- Body of a 1 kW servo motor: holds the stator, joins two end shields and sheds the winding's heat, about 100 W. 20,000 a year.
- Datum: motor axis; stations run rearward from the mounting face. Joint faces at 14 and 142.5 mm.
- Stator: 92.1 mm diameter, stations 34 to 94, 14.3 N m peak. Two 4 × 6 dowels key it at station 66.5, 15° either side of the top; the glued rating label covers their holes.
- Housing reaches 100 °C, the steel core 15 K more.
- Shield spigots with O-rings, 5 long: 91.96 front, 90.96 rear.
- Four M5 screws per end, entering up to 16 mm: 106 circle, every 90° from 32° above +x.
- Outside: 100 mm square; 13 mm bolt heads pass the corners on a 115 circle.
- Flat top, y 50, under a power box with a 53 × 43 gasket centred on station 121: M3 screws at x ±23, stations 106.5 and 135.5; grommets for a 22 × 8 slot at 108.8 and an 8 mm hole at x −11, 128.2; M4 earth screw at x 11.5, 131.
- Coolant splash.

The section is the same from end to end, so I extrude it in 6063, saw it 1 mm over length, face both ends to 128.5 mm and machine the rest.

The bore is 92 mm up to station 94 and 91 mm behind it. The 0.5 mm step stops the stator. The 0.1 mm shrink fit loses about 0.001 mm per kelvin, which leaves some 0.03 mm when hot. The dowels, in holes 0.03 mm tight, back it up. Boring both diameters in one set-up keeps the two spigots in line.

Three sides carry six grooves each, 3.6 mm wide and 2, 3.5 and 5 mm deep from the middle outward. They deepen where the round bore leaves more metal, so at least 2.5 mm remains, or 2.0 mm at the front lead-in. The top stays plain for its gasket.

The corners are recessed to a 101 mm circle, which clears the bolt heads by 0.5 mm. The M5 holes are 18 mm deep, 2 mm more than the longest engagement. Paint keeps the coolant off.

CAD program (build123d, mm):

```python
"""Housing."""

import math
from build123d import *

FRAME = 100
CAST_R = 0.8
LEAD_IN = 0.5
HOUSING_Z, HOUSING_END = 14, 142.5
ARM_W, ARM_R, WAIST_D, WAIST_R = 66, 4, 101, 3
GROOVE_W, GROOVE_R = 3.6, 0.8
GROOVES = [(9, 2), (15, 3.5), (21, 5)]  # from the middle of a side, depth
STATOR_SEAT, REAR_SEAT = 92, 91
TIE_PCD, TIE_ANGLE = 106, 32  # the M5 screws of both shields
TIE_THREAD = 18
WINDOW_L, WINDOW_W = 22, 8  # way for the phase plug
BRAKE_WAY_X, BRAKE_WAY_D = -11, 8  # way for the brake plug
EARTH_X = 11.5
EARTH_Z = 131
POWER_Z = 121
FOOT_SCREWS = (46, 29)
LABEL_Z = 66.5
TEETH = 12
CORE_Z = 34
CORE_L = 60
CORE_END = CORE_Z + CORE_L
TOOTH_ANGLE = 360 / TEETH
DOWEL_D, DOWEL_L, DOWEL_PRESS, DOWEL_TIP_Y = 4, 6, 0.03, 44.7  # two, under the label, key the core to the housing; 157 N each at peak torque, if the fit carried none
GUIDE_H = 8.5
BOARD_T = 1.6
BOARD_Z = CORE_END + GUIDE_H
BOARD_END = BOARD_Z + BOARD_T
BRAKE_Z = 125.5
BRAKE_NOTCH = (7, 5)
PHASE_STANDOFF = 1.2
PHASE_SOCKET = (19, 7)
BRAKE_SOCKET = (6.4, 4.6)
WINDOW_Z = BOARD_END + PHASE_STANDOFF + PHASE_SOCKET[1] / 2
BRAKE_WAY_Z = BRAKE_Z + BRAKE_NOTCH[1] - BRAKE_SOCKET[1] / 2
M3_THREAD_L = 7
BELOW = (Align.CENTER, Align.CENTER, Align.MIN)


def polar(radius, degrees):
    return radius * math.cos(math.radians(degrees)), radius * math.sin(math.radians(degrees))


def circle_of(diameter, count, start=0):
    return [polar(diameter / 2, start + 360 * k / count) for k in range(count)]


def grid_of(width, length):
    return [(sx * width / 2, sy * length / 2) for sx, sy in ((1, 1), (-1, 1), (-1, -1), (1, -1))]


TIES = circle_of(TIE_PCD, 4, TIE_ANGLE)
TOOTH_TURNS = [TOOTH_ANGLE * (k + 0.5) for k in range(TEETH)]
DOWEL_TURNS = [TOOTH_TURNS[0], TOOTH_TURNS[-1]]


def across(station):
    return Plane.XY.offset(station)


def on_top(height, station):
    """A plane on the connector side, its z pointing away from the axis and its y forward."""
    return Plane(origin=(0, height, station), x_dir=(1, 0, 0), z_dir=(0, 1, 0))


def dowel_seats():
    """Where the dowels' tips lie, their z pointing away from the axis."""
    return [Rot(Z=turn) * on_top(DOWEL_TIP_Y, LABEL_Z).location for turn in DOWEL_TURNS]


def half_section(*points, rounded=(), radius=CAST_R):
    """A closed outline of (radius, station), to revolve."""
    with BuildSketch(Plane.XZ) as section:
        with BuildLine():
            Polyline(*points, close=True)
        make_face()
        if rounded:
            fillet([v for v in section.vertices() if any(math.dist((v.X, v.Y), corner) < 0.01 for corner in rounded)], radius)
    return section.sketch


def frame_outline(station, grooved=False):
    """The cross that housing and shields share; its corners are recessed for the mounting bolts."""
    with BuildSketch(across(station)) as outline:
        RectangleRounded(FRAME, ARM_W, ARM_R)
        RectangleRounded(ARM_W, FRAME, ARM_R)
        Circle(WAIST_D / 2)
        Rectangle(FRAME, FRAME, mode=Mode.INTERSECT)
        fillet([v for v in outline.vertices() if abs(math.hypot(v.X, v.Y) - WAIST_D / 2) < 0.01 and max(abs(v.X), abs(v.Y)) < FRAME / 2 - ARM_R], WAIST_R)
        for offset, depth in GROOVES if grooved else []:
            with PolarLocations(FRAME / 2, 3, 180, 270):
                with Locations((0, offset), (0, -offset)):
                    RectangleRounded(2 * depth, GROOVE_W, GROOVE_R, mode=Mode.SUBTRACT)
    return outline.sketch


with BuildPart() as housing:
    extrude(frame_outline(HOUSING_Z, grooved=True), amount=HOUSING_END - HOUSING_Z)
    front, rear = STATOR_SEAT / 2, REAR_SEAT / 2
    revolve(half_section((0, HOUSING_Z), (front + LEAD_IN, HOUSING_Z), (front, HOUSING_Z + LEAD_IN), (front, CORE_END), (rear, CORE_END),
                         (rear, HOUSING_END - LEAD_IN), (rear + LEAD_IN, HOUSING_END), (0, HOUSING_END)), mode=Mode.SUBTRACT)
    with Locations(*[(x, y, z) for x, y in TIES for z in (HOUSING_Z, HOUSING_END)]):
        Cylinder(5 / 2, 2 * TIE_THREAD, mode=Mode.SUBTRACT)  # M5
    with BuildSketch(on_top(FRAME / 2, POWER_Z)):
        with Locations(*grid_of(*FOOT_SCREWS)):
            Circle(3 / 2)  # M3
    extrude(amount=-M3_THREAD_L, mode=Mode.SUBTRACT)
    with BuildSketch(on_top(FRAME / 2, 0)):
        with Locations((0, -WINDOW_Z)):
            SlotOverall(WINDOW_L, WINDOW_W)
        with Locations((BRAKE_WAY_X, -BRAKE_WAY_Z)):
            Circle(BRAKE_WAY_D / 2)
        with Locations((EARTH_X, -EARTH_Z)):
            Circle(4 / 2)  # M4
    extrude(amount=-10, mode=Mode.SUBTRACT)
    with Locations(*dowel_seats()):
        Cylinder((DOWEL_D - DOWEL_PRESS) / 2, 2 * DOWEL_L, align=BELOW, mode=Mode.SUBTRACT)

result = housing.part
```
